Design the top board of a shallow hall cabinet. It closes the carcass and serves as a shelf for keys and post, with up to 8 kg on it. It lies on the upper ends of two side boards, each 16 mm thick and 250 mm deep, whose outer faces are 510 mm apart.

Measured from the front edge, each side's end has 8 mm dowel holes, 19 mm deep, at 38 and 212 mm, and 3 mm screw pilots, 25 mm deep, at 70 and 180 mm. All lie on the middle of the side's thickness. Dowels are 30 mm long.

The front edge, both ends and the upper face are seen; the back edge faces the wall. None of its fittings may show on the sides' inner faces. The buyer fits this board last, with a screwdriver. We need 20,000 a year.

The shelf load is small. With 80 N at the middle of the 478 mm span, the moment is 80 × 478/4 = 9.6 Nm, and a 250 × 16 mm section sees 0.9 MPa. So 16 mm melamine-faced MDF is ample, sawn to finish 510 × 250 mm and flush with the sides.

Since none of its fittings may show on the sides' inner faces, the board is screwed down from above. Four 4.5 mm holes, countersunk to 8 mm, take 4 × 40 screws that reach 24 mm into the sides. Small stick-on caps can hide the heads.

Four dowels locate the board before the screws go in. Their holes are bored from below, 12 mm deep: 11 mm for the dowel, 1 mm to spare and 4 mm of board above. The sawn size allows for 1 mm bands on the front and both ends. The back edge stays raw.

The part in CadQuery (millimetres):

```python
"""Top, drawn upside down: the face at z = T lies on the sides, and z = 0 is the upper face in use. The finished front edge is at y = 0."""

import cadquery as cq

WIDTH = 510
DEPTH = 250
T = 16
BAND_T = 1
HANDS = (-1, 1)  # left, right
GRID = 32
DOWEL_D = 8
FACE_DEPTH = 12
TOP_SCREWS = (70, DEPTH - 70)
TOP_DOWELS = (TOP_SCREWS[0] - GRID, TOP_SCREWS[1] + GRID)
TOP_SCREW_D = 4
TOP_CLEAR = 4.5

# The panel less its edge bands: both ends and the near edge
board = cq.Workplane("XY").box(
    WIDTH - 2 * BAND_T, DEPTH - BAND_T, T, centered=(True, False, False)
).translate((0, BAND_T, 0))

# dowel holes, from the face that lies on the sides
board = (
    board.copyWorkplane(cq.Workplane("XY", origin=(0, 0, T)))
    .pushPoints([(h * (WIDTH - T) / 2, y) for h in HANDS for y in TOP_DOWELS])
    .hole(DOWEL_D, FACE_DEPTH)
)

# screw holes, countersunk from the face that is seen in use, the underside as drawn
underside = cq.Plane(origin=(0, 0, 0), xDir=(-1, 0, 0), normal=(0, 0, -1))
board = (
    board.copyWorkplane(cq.Workplane(underside))
    .pushPoints([(h * (WIDTH - T) / 2, y) for h in HANDS for y in TOP_SCREWS])
    .cskHole(TOP_CLEAR, 2 * TOP_SCREW_D, 90)
)

result = board
```
